This hub carries an encoder's rotating parts on the rear end of a motor shaft, at up to 4,500 rpm and about 100 °C. All positions count from the shaft's end face. The shaft is 7.99 mm across for the last 15 mm, has an M3 thread in its end for a cap screw, and carries a 2.5 mm cross pin 12.2 mm in front of the end, which stands out on one side only and reaches 5.8 mm from the axis. Two bearings of 12 mm bore have their inner rings, 14.9 mm over the shoulder, from 10.8 to 5.8 mm in front and from 4.8 mm in front to 0.2 mm behind. A glass disc of 38 x 14 x 1 mm starts 2.4 mm behind, and a ring magnet of 12 x 8 x 3 mm starts 3.7 mm behind. The disc is centred by its optical tracks, not by its hole. The yearly need is 20,000.

Everything here but the pin's slot is concentric, so the hub is turned from bar. C360 brass cuts cleanly and is not magnetic, so it doesn't short the ring magnet's field.

The 8 mm bore is 14.5 mm deep and stops on the shaft's end, which sets the axial position. The M3 screw passes a 3.4 mm hole and pulls the hub home. A slot 2.53 mm wide and 3.8 mm deep in the front edge fits over the cross pin and fixes the angle.

The body is 11.98 mm, which leaves 0.02 mm for bonding the bearings. Its shoulder is 14.6 mm across, so it touches only the inner ring.

A flange of 22 x 1.5 mm backs the glass disc. The disc's spigot is 13.94 mm and the magnet's 7.94 mm. The play leaves room for cement and lets the disc be moved until its tracks run true.

The model, in CadQuery:

```python
"""Encoder hub. z = 0 is its front face, 14.5 mm in front of the shaft's end face, and z runs to the rear."""

import cadquery as cq

BRACKET_Z = 104
DOWEL_D = 2.5
FIT = 0.03  # play of the slot on the cross pin, on the width
THREADS = {2.5: (0.45, 2.05, 2.9), 3: (0.5, 2.5, 3.4), 4: (0.7, 3.3, 4.5)}
SHAFT_END_Z = 128.5
GLUE = 0.03
BRACKET_T = 7
COVER_SPIGOT_L = 2
DECK = BRACKET_T + COVER_SPIGOT_L
BOSS_TOP = DECK + 3
FLEXURE_Z, FLEXURE_T = BRACKET_Z + BOSS_TOP, 0.5
ENCODER_BEARING, BEARING_SPACER = (12, 21, 5, 14.9), (20.9, 18, 1)  # 6801; the spacer bears on the outer rings only
BOND = 0.02  # play of a bonded bearing ring, on the diameter
BASE_Z = FLEXURE_Z + FLEXURE_T
BASE_LIP = 1.2
BASE_H = BASE_LIP + 2 * ENCODER_BEARING[2] + BEARING_SPACER[2]
HUB_Z, HUB_BORE, HUB_SLOT = 114, 8, (DOWEL_D + FIT, 3.8)
HUB_SHOULDER, HUB_SHOULDER_D = BASE_Z + BASE_H - HUB_Z, 14.6
HUB_FLANGE_D, HUB_FLANGE_T, DISC_SEAT = 22, 1.5, HUB_SHOULDER + 2.2
DISC_HOLE = 14
DISC_T = 1
MAGNET_SEAT, COUNT_MAGNET = DISC_SEAT + DISC_T + 0.3, (12, 8, 3)
HUB_L = MAGNET_SEAT + COUNT_MAGNET[2]


def half_section(corners):
    """Half a section through the z axis, from corners (r, z), to be revolved."""
    return cq.Workplane("XZ").polyline(corners).close()


def hub_profiles():
    """Corners (r, z) from the front face and from the rear face to the flange's rim, and of the bore."""
    body, shoulder, rim, edge = (ENCODER_BEARING[0] - BOND) / 2, HUB_SHOULDER_D / 2, HUB_FLANGE_D / 2, 0.3
    disc, magnet = DISC_HOLE / 2 - GLUE, COUNT_MAGNET[1] / 2 - GLUE  # before its cement sets, the disc is centred by its tracks and clocked to the slot
    front = [(body - edge, 0), (body, edge), (body, HUB_SHOULDER), (shoulder, HUB_SHOULDER), (shoulder, DISC_SEAT - HUB_FLANGE_T), (rim, DISC_SEAT - HUB_FLANGE_T)]
    rear = [(magnet - edge, HUB_L), (magnet, HUB_L - edge), (magnet, MAGNET_SEAT), (disc - edge, MAGNET_SEAT), (disc, MAGNET_SEAT - edge), (disc, DISC_SEAT), (rim, DISC_SEAT)]
    floor, hole = SHAFT_END_Z - HUB_Z, THREADS[3][2] / 2
    return front, rear, [(HUB_BORE / 2 + edge, 0), (HUB_BORE / 2, edge), (HUB_BORE / 2, floor), (hole, floor), (hole, HUB_L)]


front, rear, bore = hub_profiles()
hub = half_section(front + rear[::-1] + bore[::-1]).revolve(360, (0, 0, 0), (0, 1, 0))
slot = cq.Workplane("XY").box(HUB_SLOT[0], HUB_BORE, HUB_SLOT[1], centered=(True, False, False))  # for the shaft's pin

result = hub.cut(slot)
```
